The left forearm of a posable toy is two shells that close round its joints. Design the front one, for 100,000 toys a year.

Datum: elbow centre, in the seam; x outward, z up the arm.
- Elbow: a 12.4 mm ball on a 9 mm stem. It bends 60 degrees toward the body and twists, under an upper arm that ends about 5.5 mm above the ball's centre. A 3 × 1.5 mm rubber ring must press on it, squeezed by 0.25 mm.
- Wrist: the hand's 5 mm peg enters at z −10.8. Its 7.2 mm head begins 3.2 mm higher and is 1.1 mm thick. A 5 × 1.5 mm ring on the peg needs the same squeeze.
- A trim disc's peg enters at (9.4, −2.2), rising 18 degrees outward: 3.6 mm neck, 2.6 across flats, 5.2 mm head behind a 1.1 mm wall.
- Rear shell: 1.7 × 8 mm screws at (±5.6, −6.7), heads 3 mm behind the seam; locating holes of 1.5 mm at (±7.1, −9.2).
- Pull on the hand: 67 N, shared with the rear shell.

Everything is trapped at the seam, so the shell draws square to it and no joint needs a snap fit. ABS suits a white outer shell with formed threads.

The socket leaves 0.03 mm round the ball. A notch 9.6 mm wide clears the stem from straight to bent, and the socket still overlaps the ball by 1.4 mm on each side. That overlap carries the pull, so gussets about 1.5 mm thick run from the socket to both screws, where the shells would otherwise spread.

The elbow's ring sits in a pocket at the front, 17 degrees below level, clear of the notch. The cuff is 3 mm thick, enough to hold a groove for the wrist ring and still leave a ledge under the peg's head. Ramps at the seam squeeze that ring as the shells close.

Two 1.4 mm dowels line up the socket halves, since the screws have clearance. Outer walls are 1.6 mm, and the gate is at the cuff.

The part in build123d (millimetres):

```python
"""Forearm front left."""

import math
from functools import cache
from build123d import *

DRAFT = 1
PLAY = 0.15  # a side, between moulded or cast pieces
SNUG = 0.05  # a side, round the wrist's peg
RUNNING = 0.03  # a side, round a ball or barrel
LEAD_IN = 0.35  # at dowels, and where a seam closes over a rubber ring
DOWEL = (0.7, 1.4)  # radius, length
SMALL_SCREW = (1.7, 8)  # diameter, length
PILOT = 0.4
CORD = 1.5  # of all O-rings
O_RING = 5
SMALL_RING = 3
LIGHT_SQUEEZE = 0.25
RING_GROOVE = 1.8  # width
HEAD = (  # z, half width, depth in front, depth behind, fullness, snout
    (-15.3, 4, 3.5, 3.5, 2, 0), (-15.1, 11, 9.5, 9.5, 2.2, 0), (-14.2, 17, 15.2, 15, 2.4, 0.3), (-11.6, 21.6, 19.4, 18.8, 2.4, 1.1),
    (-7, 24.4, 21.5, 20.8, 2.45, 1.7), (0, 25.8, 22, 21.5, 2.5, 0.8), (6, 25.8, 21.7, 21.3, 2.5, 0.1), (12, 24.3, 20.2, 20, 2.5, 0),
    (18, 21.2, 17.2, 17.4, 2.45, 0), (23, 16.6, 13.2, 13.6, 2.35, 0), (27, 9.8, 7.6, 8, 2.15, 0), (28.6, 2.5, 2, 2, 2, 0))
SNOUT_WIDTH = 7.5
ELBOW_BALL = 6.2
LINK_RADIUS = 4.5
ELBOW_RING_TILT = 17
FOREARM = (  # origin at the elbow: z, inner side, outer side, half depth, fullness
    (-12, -8.9, 9.2, 9.1, 2), (-8, -9.3, 9.8, 9.6, 2), (-4, -9.1, 9.8, 9.4, 2), (0, -8.2, 9, 8.6, 2), (3, -6.9, 7.6, 7.2, 2), (6, -4.6, 5.2, 4.9, 2))
CUFF_Z = -10.8
ARM_WALL, CUFF_WALL = 1.6, 3
FOREARM_TRIM = ((-13, CUFF_Z), (14, CUFF_Z), (14, 5.4), (4, 4.4), (-4.3, 3.3), (-7.1, -1.9), (-13, -7.6))
FOREARM_LINE = ((7.4, -6.2, -5.4), (6.4, -7.4, -7.6), (4.8, -7.9, -10))
DISC_AT = (9.4, -2.2)
DISC_TILT = 18
DISC_BOSS = 6
DISC_NECK, DISC_HEAD, DISC_FLAT, DISC_WALL = 1.8, 2.6, 1.3, 1.1
FOREARM_SCREW = (5.6, -6.7)
FOREARM_PIN = (7.1, -9.2)
WRIST_JOURNAL, WRIST_HEAD = O_RING / 2, 3.6


def sides(rows, column):
    return tuple((z, -w, w, (a, b)[column], n, n, snout * (1 - column)) for z, w, a, b, n, snout in rows)


def plain(rows):
    return tuple((*r[:5], r[-1], 0) for r in rows)


FACE_FORM = sides(HEAD, 0)
FOREARM_FORM = plain(FOREARM)


def slope(degrees):
    return math.tan(math.radians(degrees))


@cache
def guide(form):
    """The row at any fraction of the way along smooth curves through the rows of a form."""
    steps = [math.hypot(b[0] - a[0], max(abs(v - u) for u, v in zip(a[1:3], b[1:3]))) for a, b in zip(form, form[1:])]
    stations = [sum(steps[:k]) / sum(steps) for k in range(len(form))]
    curves = [Edge.make_spline([Vector(r[0], r[i], r[i + 1]) for r in form], parameters=stations) for i in (1, 3, 5)]
    curves = [c.geom_adaptor() for c in curves]
    return lambda t: (curves[0].Value(t).X(), *(v for c in curves for v in c.Value(t).Coord()[1:]))


def form_point(form, t, angle):
    z, x0, x1, depth, full0, full1, snout = guide(form)(t)
    c, s = math.cos(angle), math.sin(angle)
    full = full1 if c > 0 else full0
    r = (abs(c) ** full + abs(s) ** full) ** (-1 / full)
    x = (x0 + x1) / 2 + (x1 - x0) / 2 * r * c
    return Vector(x, -(depth + snout * math.exp(-(x / SNOUT_WIDTH) ** 2)) * r * s, z)


def rings(form, inset, angles, count=16):
    """The sections of a form as rings of points, set in by inset; the first and the last are flat."""
    for k in range(count):
        t, ring = k / (count - 1), []
        for a in angles:
            along = form_point(form, min(t + 0.01, 1), a) - form_point(form, max(t - 0.01, 0), a)
            around = form_point(form, t, a + 0.05) - form_point(form, t, a - 0.05)
            ring.append(form_point(form, t, a) - along.cross(around).normalized() * inset)
        yield [Vector(p.X, p.Y, sum(q.Z for q in ring) / len(ring)) for p in ring] if k in (0, count - 1) else ring


@cache
def skin(form, inset=0):
    """The half body on the -Y side of its seam, leaning in from the seam for draft."""
    steps = 18 if form == FACE_FORM else 12
    middle = (form[0][0] + form[-1][0]) / 2
    lean = slope(1.5 * DRAFT) / (middle - form[0][0])
    wires = []
    for ring in rings(form, inset, [math.pi * k / steps for k in range(-1, steps + 2)]):
        ring = [Vector(p.X * (1 + lean * p.Y), p.Y, p.Z + (p.Z - middle) * lean * p.Y) for p in ring]
        wires.append(Wire([Edge.make_spline(ring, parameters=list(range(len(ring)))), Edge.make_line(ring[-1], ring[0])]))
    return Solid.make_loft(wires).cut(box(-60, 60, 0, 30, -60, 60)).solid()


def curved_face(form):
    return max((f for f in skin(form).faces() if f.geom_type != GeomType.PLANE), key=lambda f: f.area)


def panel_line(form, points, width=1.2, depth=0.3):
    """The cutter of a round-bottomed line that follows a skin."""
    face, radius = curved_face(form), (width**2 / 4 + depth**2) / (2 * depth)
    rough = Edge.make_spline([Vector(p) for p in points])
    spots = [face.closest_points(rough @ (k / (2 * len(points))))[0] for k in range(2 * len(points) + 1)]
    path = Edge.make_spline([p + face.normal_at(p) * (radius - depth) for p in spots])
    return Solid.sweep(Face(Wire.make_circle(radius, Plane(path @ 0, z_dir=path % 0))), Wire([path]))


def profile(outline, plane=Plane.XY):
    runs = [item if isinstance(item, list) else [item] for item in outline]
    with BuildSketch(plane) as sketch:
        with BuildLine():
            for run, following in zip(runs, runs[1:] + runs[:1]):
                if len(run) > 1:
                    Spline(*run, periodic=len(runs) == 1)
                if len(runs) > 1:
                    Line(run[-1], following[0])
        make_face()
    return sketch.sketch


def grown(outline, by):
    points = [Vector(p) for item in outline for p in (item if isinstance(item, list) else [item])]
    turn = math.copysign(1, sum(a.cross(b).Z for a, b in zip(points, points[1:] + points[:1])))
    moved = []
    for before, p, after in zip(points[-1:] + points, points, points[1:] + points[:1]):
        u, v = ((b - a).normalized().cross(Vector(0, 0, turn)) for a, b in ((before, p), (p, after)))
        q = p + (u + v) * (by / (1 + u.dot(v)))
        moved.append((q.X, q.Y))
    return tuple([moved.pop(0) for _ in item] if isinstance(item, list) else moved.pop(0) for item in outline)


def rectangle(x0, x1, z0, z1):
    return (x0, z0), (x1, z0), (x1, z1), (x0, z1)


def box(x0, x1, y0, y1, z0, z1):
    return Solid.make_box(x1 - x0, y1 - y0, z1 - z0, Plane((x0, y0, z0)))


def prism(outline, y0, y1, growth=0, draft=0):
    """An outline (x, z) drawn along Y; it widens from y0 to y1 by the draft."""
    first = profile(grown(outline, growth), Plane.XZ.offset(-y0))
    with BuildPart() as feature:
        if draft:
            loft([first, profile(grown(outline, growth + abs(y1 - y0) * slope(draft)), Plane.XZ.offset(-y1))], ruled=True)
        else:
            extrude(first, amount=abs(y1 - y0), dir=(0, y1 - y0, 0))
    return feature.solid()


def post(x, z, y0, y1, radius, draft=0):
    """A round boss or hole along Y; it widens from y0 to y1 by the draft."""
    plane, length = Plane((x, y0, z), x_dir=(1, 0, 0), z_dir=(0, y1 - y0, 0)), abs(y1 - y0)
    return Solid.make_cone(radius, radius + length * slope(draft), length, plane) if draft else Solid.make_cylinder(radius, length, plane)


def turned(outline, plane=Plane.XY):
    """An outline (radius, height) turned about the plane's normal."""
    with BuildPart() as feature:
        revolve(profile(outline, Plane.XZ))
    return feature.solid().moved(plane.location)


def ball(x, y, z, radius):
    return Solid.make_sphere(radius, Plane((x, y, z), x_dir=(0, 1, 0), z_dir=(0, 0, 1)))


def sideways(at, rise):
    """A plane at (x, z) in the seam that looks outward along +X and rises by an angle; its x axis is +Y."""
    return Plane((at[0], 0, at[1]), x_dir=(0, 1, 0), z_dir=(math.cos(math.radians(rise)), 0, math.sin(math.radians(rise))))


def both(*shapes):
    """Features of the left side, and their twins on the right."""
    return [twin for shape in shapes for twin in (shape, shape.mirror(Plane.YZ))]


def pairs(*places):
    return [(side * x, z) for x, z in places for side in (1, -1)]


def pilot_hole(x, z, y, depth, screw, pilot=PILOT):
    """The hole that a screw forms its thread in, from y toward -Y, with a lead-in."""
    r = pilot * screw[0]
    return turned(((0, -0.5), (r + 0.3, -0.5), (r + 0.3, 0), (r, 0.3), (r - depth * slope(DRAFT / 2), depth), (0, depth)), Plane((x, y, z), z_dir=(0, -1, 0)))


def lead_in(outline):
    """The ramp at the seam that squeezes a rubber ring into its room, an outline (x, z)."""
    return prism(outline, 0, -1.4, LEAD_IN, -30)


def dowel(x, z, radius, length, root=-0.5):
    """A pin or spigot that stands out of the seam, chamfered at its end."""
    outline = (0, root), (radius + (length - root) * slope(DRAFT * 0.6), root), (radius, length - LEAD_IN), (radius - LEAD_IN / 2, length), (0, length)
    return turned(outline, Plane((x, 0, z), z_dir=(0, 1, 0)))


def ring_on_ball(radius, squeeze):
    """A small O-ring that presses on a ball: how far its middle lies from the ball's, and the radius and the floor of its pocket."""
    mean, reach = (SMALL_RING + CORD) / 2, radius + (CORD - squeeze) / 2
    height = math.sqrt(reach**2 - mean**2)
    return height, mean + (CORD - squeeze * mean / reach) / 2, height + (CORD - squeeze * height / reach) / 2


def hollow(room, *kept):
    """The room inside a shell, less the bosses and ribs that stand in it."""
    for feature in kept:
        room = room.cut(feature)
    return room


CONE = slope(1.5 * DRAFT)
DISC_PLANE = sideways(DISC_AT, DISC_TILT)
WRIST_PLANE = Plane((0, 0, CUFF_Z), x_dir=(0, 1, 0), z_dir=(0, 0, 1))


def elbow_notch():
    """The stem's way, from straight to square."""
    r = LINK_RADIUS + 0.3
    upright, level = (Solid.make_cylinder(r, 14, Plane((0, 0, 0), x_dir=(0, 1, 0), z_dir=way)) for way in ((0, 0, 1), (-1, 0, 0)))
    return upright.fuse(level, box(-14, 0, -r, r, 0, 14))


def mushroom(neck, head, wall, play=0):
    """A peg along +Z that passes a wall and ends in a head; with play, the room for it."""
    under, top = wall + 0.03 + PLAY - play, wall + PLAY + 1.1 + play
    return (0, -0.5), (neck, -0.5), (neck, under), (head + play, under + (head - neck) * CONE * (-1 if play else 1)), (head + play, top), (0, top + 0.05 + play / 2)


def wrist_room():
    """The peg's bearing, and the groove in the cuff that squeezes its O-ring."""
    r = WRIST_JOURNAL + CORD - LIGHT_SQUEEZE
    groove = turned(((0, -0.5), (r, -0.5), (r, RING_GROOVE - 0.1), (0, RING_GROOVE)), WRIST_PLANE)
    ramp = lead_in(rectangle(-r, r, CUFF_Z - 1, CUFF_Z + RING_GROOVE - 0.1 - LEAD_IN))
    return turned(mushroom(WRIST_JOURNAL + SNUG, WRIST_HEAD, CUFF_WALL, PLAY), WRIST_PLANE).fuse(groove, ramp)


ELBOW_RING = Rot(X=90 + ELBOW_RING_TILT) * Pos(Z=ring_on_ball(ELBOW_BALL, LIGHT_SQUEEZE)[0])


def elbow_pocket():
    """The room in the front half for the O-ring that presses on the elbow's ball."""
    return post(0, ELBOW_RING.position.Z, -ELBOW_BALL - CORD, -2, SMALL_RING / 2 + CORD, DRAFT) & ball(0, 0, 0, ELBOW_BALL + CORD - LIGHT_SQUEEZE)


def disc_flats(play):
    """What is taken off the disc's peg so that it can't turn."""
    return [box(-3, 3, way * (DISC_FLAT + play + 1) - 1, way * (DISC_FLAT + play + 1) + 1, -play * 4, DISC_WALL + 0.03 + PLAY - play) for way in (1, -1)]


def disc_room():
    room = turned(mushroom(DISC_NECK + PLAY, DISC_HEAD, DISC_WALL, PLAY)).cut(*disc_flats(PLAY))
    return room.moved(DISC_PLANE.location * Rot(Y=180))


def forearm_trim(inset):
    return prism(FOREARM_TRIM, 0, -12, -inset, -DRAFT * 0.8)


def forearm_half(boss):
    disc_boss = turned(((0, -4), (DISC_BOSS + 0.5, -4), (DISC_BOSS, -0.7), (DISC_BOSS - 0.6, -0.15), (0, 0)), DISC_PLANE) & box(0, 20, -9, 0, -12, 9)
    x, z = FOREARM_SCREW
    gusset = prism(((0, -1.2), (x, z - 1.2), (x, z + 1.2), (0, 1.2)), 1, -12, draft=DRAFT * 0.6)  # from the socket to a screw, against a pull on the paw
    kept = [post(0, 0, 1, -12, 4.5, DRAFT), post(0, ELBOW_RING.position.Z, 1, -12, 4, DRAFT), *both(post(x, z, 1, -12, boss, DRAFT), gusset),
            prism(rectangle(-12, 12, CUFF_Z - 1, CUFF_Z + CUFF_WALL + 0.25), 1, -12, draft=DRAFT),
            prism(rectangle(-DISC_WALL - 0.6, 4, -5, 9), 1, -12, draft=DRAFT).moved(Pos(DISC_AT[0], 0, DISC_AT[1]) * Rot(Y=-DISC_TILT))]
    with BuildPart() as half:
        add(skin(FOREARM_FORM).cut(turned(((0, 0), (9, -0.25), (9, 4), (0, 4)), DISC_PLANE).moved(Pos(-0.3, 0, 0))))
        add(post(0, -0.6, -4, -12, 2.1) & skin(FOREARM_FORM, -0.3))
        add(forearm_trim(0), mode=Mode.INTERSECT)
        add(disc_boss)
        add(hollow(skin(FOREARM_FORM, ARM_WALL) & forearm_trim(ARM_WALL), *kept), mode=Mode.SUBTRACT)
        for cutter in (ball(0, 0, 0, ELBOW_BALL + RUNNING), elbow_notch(), wrist_room(), disc_room(), panel_line(FOREARM_FORM, FOREARM_LINE, 0.9, 0.15)):
            add(cutter, mode=Mode.SUBTRACT)
    return half.part


@cache
def make_forearm_front_left():
    with BuildPart() as half:
        add(forearm_half(1.8))
        add(elbow_pocket(), mode=Mode.SUBTRACT)
        add([pilot_hole(x, z, 0, 5.6, SMALL_SCREW) for x, z in pairs(FOREARM_SCREW)], mode=Mode.SUBTRACT)
        add([dowel(x, z, *DOWEL) for x, z in pairs(FOREARM_PIN)])
    return half.part


result = make_forearm_front_left()
```
